The plate at the bottom of a 30 kg lettuce machine, used wet outdoors, ties its tower, platform and battery together; one is needed a year. From its centre, the tower has 16 x 3 mm tabs at (-21.4, -43.5) and (24.6, -43.5), repeated every 90°, and 1/4 in screws at (±58, ±58), while No. 10 screws hold a foot plate at (114.3, -120.6), (114.3, -196.8), (19, -196.8) and (196.8, -114.3) and the battery at (-101.6, -127) and (-50.8, -127). Levelling feet with No. 10 studs stand at three corners, 203.2 mm out each way, and a platform leg's foot at (196.6, -196.6); two 2.8 mm leads pass down in a grommet at (-25.4, -127), and the user bolts stands anywhere beyond the tower's screws with No. 10 screws at 25.4 mm pitch.

Everything here is a hole pattern in one plane, so the plate is laser-cut from 3 mm steel and painted against the wet. It is 457.2 mm square, which puts the corner feet 25.4 mm inside the edges, and the 25.4 mm corner radius runs concentric with their holes.

A grid of 5 mm holes at 25.4 mm pitch covers the plate beyond the tower's screws. It takes the user's No. 10 screws, and also the three feet and the battery's screws, which lie on the same pitch. The foot plate and the platform's leg lie off the grid and get 5.2 mm holes of their own.

The tower's slots are 0.2 mm larger than its tabs each way, so the tabs locate the tower while 6.8 mm holes let its screws find their threads. A 20 mm hole passes the leads with their grommet.

CAD program (FreeCAD, mm):

```python
"""Base plate."""

import math
import FreeCAD as App
import Part
from FreeCAD import Vector

NO10_CLEAR = 5.2  # 10-32 UNF
QUARTER_CLEAR = 6.8  # 1/4-20 UNC
PLATE_T = 3
SLOT_PLAY = 0.2  # round every tab
BASE_W = 457.2
BASE_CORNER = 25.4
GRID, GRID_HOLES, GRID_HOLE_D = 25.4, 17, 5
TOWER_W = 90
TOWER_TAB_W, TOWER_TAB_PITCH = 16, 46
STANDOFF_XY = 58
FOOT_PLATE_SCREWS = ((114.3, -120.6), (114.3, -196.8), (19, -196.8), (196.8, -114.3))
LEG_RADII = (278, 387)
LEG_EDGE = 24
STOP_LEAD_AT = (-GRID, -5 * GRID)
LEAD_HOLE_D = 20
TOWER_PLATE_W = TOWER_W - PLATE_T - SLOT_PLAY


def polar(radius, angle):
    return radius * math.cos(math.radians(angle)), radius * math.sin(math.radians(angle))


def corners(x, y):
    return [(x, y), (-x, y), (-x, -y), (x, -y)]


def rot(angle):
    return App.Placement(Vector(0, 0, 0), App.Rotation(Vector(0, 0, 1), angle))


def pos(x, y):
    return App.Placement(Vector(x, y, 0), App.Rotation())


def holes(points, d):
    return [Part.makeCylinder(d / 2, PLATE_T, Vector(x, y, 0)) for x, y in points]


TOWER_SIDES = [rot(a) * pos((TOWER_W - TOWER_PLATE_W) / 2, (PLATE_T - TOWER_W) / 2) for a in (0, 90, 180, 270)]
TOWER_SLOTS = [side * pos(x * TOWER_TAB_PITCH / 2, 0) for side in TOWER_SIDES for x in (-1, 1)]
STANDOFFS = corners(STANDOFF_XY, STANDOFF_XY)
LEGS = [polar(r, a) for r in LEG_RADII for edge in [math.degrees(math.asin(LEG_EDGE / r))] for a in (edge - 90, -45, -edge)]
CORNER_LEG = LEGS[1]  # its foot carries the fourth corner of the base too

middle = GRID_HOLES // 2
grid = [((i - middle) * GRID, (j - middle) * GRID) for j in range(GRID_HOLES) for i in range(GRID_HOLES)]

plate = Part.makeBox(BASE_W, BASE_W, PLATE_T, Vector(-BASE_W / 2, -BASE_W / 2, 0))
plate = plate.makeFillet(BASE_CORNER, [e for e in plate.Edges if e.BoundBox.ZLength > PLATE_T / 2])

slot_w, slot_h = TOWER_TAB_W + SLOT_PLAY, PLATE_T + SLOT_PLAY
slot = Part.makeBox(slot_w, slot_h, PLATE_T, Vector(-slot_w / 2, -slot_h / 2, 0))

# the stop's lead hole takes the place of a grid hole
cuts = holes([p for p in grid if max(map(abs, p)) > STANDOFF_XY and p != STOP_LEAD_AT], GRID_HOLE_D)
cuts += [slot.transformed(place.toMatrix()) for place in TOWER_SLOTS]
cuts += holes(STANDOFFS, QUARTER_CLEAR)
cuts += holes([*FOOT_PLATE_SCREWS, CORNER_LEG], NO10_CLEAR)
cuts += holes([STOP_LEAD_AT], LEAD_HOLE_D)

result = plate.cut(cuts)
Part.show(result)
```
